- Job: front end of a small stepper motor. It holds the front bearing, centres the stator and is the mounting face.
- Datum: front face and shaft axis.
- Face to the NEMA 17 standard: 42 mm square, 22 x 2 mm boss, M3 threads on a 31 mm square; screws enter 4 mm.
- Bearing: 16 mm outside, 5 mm wide, front side 1 mm behind the face. Its inner ring, 8.5 mm across, turns.
- Stator: starts 9 mm behind the face; 42 mm square, corners on a 49.99 mm circle. Four dimples, 1.52 mm wide and 0.15 mm high, stand out on a 22 mm radius, at 32° and every 90° (anticlockwise, seen from the stator).
- Windings reach 5 mm forward of the stator, inside an octagon 37.5 mm across flats.
- Four M3 tie screws arrive from behind on the 31 mm square and enter 3.7 mm.
- The air gap is 0.06 mm, so stator and bearing must share one axis.
- Bearing load: 180 N radial.
- 20,000 a year.

The cap is a hollow shell with a few accurate faces, and 20,000 a year pays for a die, so it is cast in A380 and machined only where it fits. The side walls are 1.7 to 2 mm thick, with 2° of draft outside and 4° inside.

The bearing bore (16.01 mm) and the lip that takes the stator's corners (50 mm, 0.8 mm high) are cut in one set-up and held true within 0.015 mm, because the air gap is only 0.06 mm. A 50 mm circle on a 42 mm square leaves the lip at the corners alone, which is where the stator touches. Both bores have 0.3 mm lead-ins.

The shaft hole is 9.5 mm at the bearing, so the shoulder bears on the outer ring and misses the inner one. The M3 holes run right through the corners and serve screws from both ends. Four conical reliefs, 2.4 mm wide, clear the dimples so that the stator sits flat.

CAD program (CadQuery, mm):

```python
"""Front cap."""

from math import cos, pi
import cadquery as cq

FACE, SCREW_SQUARE, BOSS_D, BOSS_H, CAP_CORNER = 42, 31, 22, 2, 4
FRONT_CAP_L, FRONT_SEAT, CAP_FLOOR, ROOM_R, NEST_D, LIP = 9, 1, 2.5, 19.3, 20, 0.8
DRAFT, CORE_DRAFT, CAST_R, CAST_STOCK, SHAFT_HOLE_D, LEAD_IN, BEARING_PLAY = 2, 4, 1, 0.3, 9.5, 0.3, 0.01
MOUNT_D = 3
STATOR_D = 50
POLES = 8
DIMPLE_RELIEF_D = 2.4
BEARING_D = 16
BEARING_W = 5
SPACER_L = FRONT_CAP_L - FRONT_SEAT - BEARING_W


def looking_down(z):
    """A workplane at height z that faces down."""
    return cq.Workplane(cq.Plane(origin=(0, 0, z), xDir=(1, 0, 0), normal=(0, 0, -1)))


def cap_outside():
    height = FRONT_CAP_L + LIP
    rim = cq.Sketch().rect(FACE, FACE).vertices().chamfer(CAP_CORNER)
    body = looking_down(height).placeSketch(rim).extrude(height, taper=DRAFT)
    boss = looking_down(0).circle(BOSS_D / 2).extrude(BOSS_H, taper=DRAFT)
    return body.union(boss)


def cap_casting():
    height = FRONT_CAP_L + LIP
    nest = FRONT_CAP_L - SPACER_L
    room = (  # room for the coils
        looking_down(height)
        .transformed(rotate=(0, 0, 180 / POLES))
        .polygon(POLES, 2 * ROOM_R / cos(pi / POLES))
        .extrude(height - CAP_FLOOR, taper=CORE_DRAFT)
    )
    bearing_nest = (  # nest of the bearing
        cq.Workplane("XY", origin=(0, 0, CAP_FLOOR))
        .circle(NEST_D / 2)
        .extrude(nest - CAP_FLOOR, taper=CORE_DRAFT)
    )
    floor_edges = cq.selectors.BoxSelector(
        (-FACE, -FACE, CAP_FLOOR - 0.01), (FACE, FACE, CAP_FLOOR + 0.01)
    )
    shaft_hole = (
        looking_down(FRONT_SEAT + CAST_STOCK)
        .circle(SHAFT_HOLE_D / 2)
        .extrude(nest, taper=CORE_DRAFT)
    )
    return (
        cap_outside()
        .cut(room)
        .union(bearing_nest)
        .edges(floor_edges)
        .fillet(CAST_R)
        .cut(shaft_hole)
    )


def bore(d, floor, mouth):
    """A bore with a lead-in at its mouth."""
    return (
        cq.Workplane("XZ")
        .polyline([
            (0, floor),
            (d / 2, floor),
            (d / 2, mouth - LEAD_IN),
            (d / 2 + LEAD_IN, mouth),
            (0, mouth),
        ])
        .close()
        .revolve(360, (0, 0, 0), (0, 1, 0))
    )


def machined_cap(casting):
    mount_holes = (
        cq.Workplane("XY", origin=(0, 0, -BOSS_H))
        .rarray(SCREW_SQUARE, SCREW_SQUARE, 2, 2)
        .circle(MOUNT_D / 2)
        .extrude(BOSS_H + FRONT_CAP_L + LIP)
    )
    return (
        casting
        .cut(bore(STATOR_D, FRONT_CAP_L, FRONT_CAP_L + LIP))
        .cut(bore(BEARING_D + BEARING_PLAY, FRONT_SEAT, FRONT_CAP_L - SPACER_L))
        .cut(mount_holes)
    )


relief = cq.Solid.makeCone(0, DIMPLE_RELIEF_D / 2, DIMPLE_RELIEF_D / 2)
dimple_reliefs = (
    cq.Workplane("XY", origin=(0, 0, FRONT_CAP_L - DIMPLE_RELIEF_D / 2))
    .polarArray(22, 180 - 58, 360, 4)
    .eachpoint(lambda at: relief.moved(at))
)

result = machined_cap(cap_casting()).cut(dimple_reliefs)
```
